- Lower bearing of a hose swivel on a pool cleaner, always under water and never greased.
- Datum: the face on which it rests; heights up the axis, mm.
- Below: two locking tabs of an inner pipe, reaching 34.8 across, tops at -0.5. They come free if they rise 1.5, and must not.
- Inner pipe: 29 across, passes through, with suction flowing round it.
- Outer pipe: a journal 38.2 across from +2 to +10.5, then a flange 44.8 across. It turns slowly, without end.
- Round it: a nut with a bore of 45.2. Its lip holds the flange down, with 0.3 of end play.
- Loads: up to 60 N on the flange; hose drag puts about 150 N sideways on the journal.
- Chlorine and fine grit. 20,000 needed a year.

Slow turning in water suits a plain plastic bearing. Acetal would be the usual choice, but chlorine attacks it; HDPE stands the water and slides well against the pipe.

The washer is a cup 44.8 mm across and 10.5 mm high, with its wide face down. Its 1.5 mm floor has a hole of 32.4 mm and so overlaps each tab by 1.2 mm. The tabs can rise only 0.5 mm, or 0.8 mm with the swivel's end play, not the 1.5 mm that they need to escape. The hole also leaves 1.7 mm round the inner pipe for the suction.

The bore is 38.6 mm, with 0.2 mm a side on the journal. Over about 8 mm of length, 150 N gives 150 / (38.6 x 8) = 0.5 MPa. The top face has about 275 mm², so 60 N gives 0.2 MPa. Both are low for HDPE at this speed.

It is injection moulded with the whole ring in the core, against a flat plate.

The model, in OpenSCAD:

```openscad
// Thrust washer.

$fn = 96;

WASHER_T = 10.5;
WASHER_FLOOR = 1.5;
WASHER_BORE_R = 19.3;
WASHER_HOLE_R = 16.2;
FLANGE_R = 22.4;

// A round piece, from the (radius, height) corners of its half section.
module turned(corners) {
    rotate_extrude()
        polygon(corners);
}

module washer() {
    turned([
        [WASHER_HOLE_R, 0],
        [FLANGE_R, 0],
        [FLANGE_R - 0.1, WASHER_T - 0.6],
        [FLANGE_R - 0.5, WASHER_T],
        [WASHER_BORE_R + 0.5, WASHER_T],
        [WASHER_BORE_R, WASHER_T - 0.6],
        [WASHER_BORE_R - 0.1, WASHER_FLOOR],
        [WASHER_HOLE_R + 0.05, WASHER_FLOOR]
    ]);
}

washer();
```
